An inductive switch under a robot's carriage has to find the end of its travel. Please design the target that it sees; we need 400 a year.

Datum: the sensed plane is y = 0, x runs along the travel, and z = 0 is the top of the beam that carries the target. The beam has two M5 threads at x ±12, y −16. The switch's face passes at y = −2, between z 41 and 48, and senses steel up to 4 mm away. The carriage's underside passes at z = 48.

At the end of travel the switch's middle is at x = −19. It must see the target over the last 40 mm before that, and lose it 3 mm beyond. The 2 mm gap must be adjustable on the machine.

This is a bracket with almost no load, so 2 mm DC01 sheet, laser cut with one bend and zinc plated, is enough, and it is steel, as the switch needs.

The upright leg is 44 mm long, from x −22 to 22. Its end at −22 is lost 3 mm past the end of travel, and the switch sees the leg for 41 mm before that. It stands 46 mm high. That covers 5 of the 7 mm of the switch's face and leaves 2 mm under the carriage.

The foot turns forward over the two threads. Its holes are slots, 5.5 wide and 9.5 long across the travel, which gives 2 mm of adjustment either way for the gap.

The model, in FreeCAD:

```python
"""Switch flag."""

import math

import FreeCAD as App
import Part
from FreeCAD import Vector

UP = Vector(0, 0, 1)
CLEAR = {3: 3.4, 4: 4.5, 5: 5.5, 6: 6.6, 8: 9, 10: 11, 12: 13.5}


def slot(d, length, x, y, depth):
    """A slot along y, from z = 0 up."""
    r, half = d / 2, (length - d) / 2
    a, b = Vector(x + r, y - half, 0), Vector(x + r, y + half, 0)
    c, e = Vector(x - r, y + half, 0), Vector(x - r, y - half, 0)
    wire = Part.Wire([
        Part.makeLine(a, b),
        Part.Arc(b, Vector(x, y + half + r, 0), c).toShape(),
        Part.makeLine(c, e),
        Part.Arc(e, Vector(x, y - half - r, 0), a).toShape(),
    ])
    return Part.Face(wire).extrude(UP * depth)


FLAG_L = 44
FLAG_H = 46
FLAG_T = 2
FLAG_SCREWS = [(-12, -16), (12, -16)]


def make_switch_flag():
    """The origin switch sees it over the last 40 mm of the traverse, and loses it if the carriage overruns; its slots set the gap"""
    x = -FLAG_L / 2
    inner, outer = FLAG_T, 2 * FLAG_T  # bend radii
    cy, cz = -inner, FLAG_T + inner  # centre of the bend
    k = math.sqrt(0.5)

    p1 = Vector(x, -28, 0)
    p2 = Vector(x, cy, 0)
    p3 = Vector(x, FLAG_T, cz)
    p4 = Vector(x, FLAG_T, FLAG_H)
    p5 = Vector(x, 0, FLAG_H)
    p6 = Vector(x, 0, cz)
    p7 = Vector(x, cy, FLAG_T)
    p8 = Vector(x, -28, FLAG_T)
    profile = Part.Wire([
        Part.makeLine(p1, p2),
        Part.Arc(p2, Vector(x, cy + outer * k, cz - outer * k), p3).toShape(),
        Part.makeLine(p3, p4),
        Part.makeLine(p4, p5),
        Part.makeLine(p5, p6),
        Part.Arc(p6, Vector(x, cy + inner * k, cz - inner * k), p7).toShape(),
        Part.makeLine(p7, p8),
        Part.makeLine(p8, p1),
    ])
    flag = Part.Face(profile).extrude(Vector(FLAG_L, 0, 0))

    for u, v in FLAG_SCREWS:
        flag = flag.cut(slot(CLEAR[5], 9.5, u, v, FLAG_T))
    return flag


result = make_switch_flag()
Part.show(result)
```
